Needed: insulation for one side of a motor coil, between the wire and everything that surrounds it in the slot. Two serve each of twelve teeth, 1.44 million a year.

Distances are from the motor's axis along the tooth's centreline, or square to it:

- The coil's moulded inner cheek ends at 15.9 mm.
- The tooth's side is 2.1 mm from the centreline; the moulded formers at its ends reach 2.15 mm.
- The steel yoke's flat lies at 24.8 mm.
- The next coil, of another phase, begins beyond a plane at 15 degrees to the centreline.
- The steel stack is 41 mm high.
- The coil has 62 turns, 0.6 mm over the enamel, and needs all the room it can get.
- 200 V between phases, 1500 V test to the steel, winding at 105 °C.

Every tenth of a millimetre here is taken from the copper, so the liner is film. Polyester 0.19 mm thick withstands far more than 1500 V and suits a 105 °C winding. It is cut flat on a steel-rule die and folded hot over a form, so that it keeps its shape.

Three folds make four panels: against the cheek, along the tooth, across the yoke, and back beside the next phase. The tooth panel's outer face lies at 2.15 mm, flush with the formers' sides, so the film runs flat past the stack's ends. The yoke panel ends at 24.7 mm, 0.1 mm clear of the steel. The last panel stays 0.05 mm inside the dividing plane and stops 0.3 mm short of the cheek panel.

The folds have a 0.2 mm inside radius. The liner is 43 mm long, which puts 1 mm of film beyond each end of the stack, where wire would otherwise face a steel edge.

The model, in build123d:

```python
"""Slot liner. Film folded round one side of a coil: against the cheek, the tooth, the yoke and the next phase."""

import math
from build123d import *

TEETH = 12
SHEET_T = 0.5
SHEETS = 82
TOOTH_W = 4.2
TOOTH_ROOT = 15.1
YOKE_IN = 24.8
BOBBIN_PLAY = 0.1
CHEEK = 0.8
FILM_T, FILM_R, FILM_END, PHASE_GAP = 0.19, 0.2, 1, 0.05  # the slot liners
STACK = SHEETS * SHEET_T
PITCH = 360 / TEETH
BOBBIN_OUT = YOKE_IN - BOBBIN_PLAY


def polar(radius, angle):
    return radius * math.cos(math.radians(angle)), radius * math.sin(math.radians(angle))


def lean(depth, draft):
    return depth * math.tan(math.radians(draft))


def level(z):
    return Plane.XY.offset(z)


def rounded_outline(corners, z=0):
    """Sketch through (x, y, corner radius) points."""
    with BuildSketch(level(z)) as sketch:
        Polygon(*[c[:2] for c in corners], align=None)
        for radius in {c[2] for c in corners} - {0}:
            spots = [Vector(c[:2]) for c in corners if c[2] == radius]
            fillet([v for v in sketch.vertices() if any((Vector(v) - s).length < 1e-6 for s in spots)], radius)
    return sketch.sketch


FORMER_W = TOOTH_W + BOBBIN_PLAY
LINER_IN, LINER_L = TOOTH_ROOT + CHEEK, STACK + 2 * FILM_END
COIL_IN = LINER_IN + FILM_T
COIL_OUT = BOBBIN_OUT - FILM_T
FLAP_END = COIL_IN + 0.3


def slot_side(x, films=0):
    """How far a pole reaches from its tooth's middle at this distance from the axis, less so many films."""
    return lean(x, PITCH / 2) - (PHASE_GAP + films * FILM_T) / math.cos(math.radians(PITCH / 2))


base, outer, tip = FORMER_W / 2, FILM_R + FILM_T, slot_side(LINER_IN)
flap = (FLAP_END, slot_side(FLAP_END))
under = [c + n for c, n in zip(flap, polar(FILM_T, PITCH / 2 - 90))]
section = [(LINER_IN, tip, 0), (LINER_IN, base, outer), (BOBBIN_OUT, base, outer), (BOBBIN_OUT, slot_side(BOBBIN_OUT), outer), (*flap, 0), (*under, 0),
           (COIL_OUT, slot_side(COIL_OUT, 1), FILM_R), (COIL_OUT, base + FILM_T, FILM_R), (COIL_IN, base + FILM_T, FILM_R), (COIL_IN, tip, 0)]
with BuildPart() as liner:
    extrude(rounded_outline(section), amount=LINER_L / 2, both=True)

result = liner.part
```
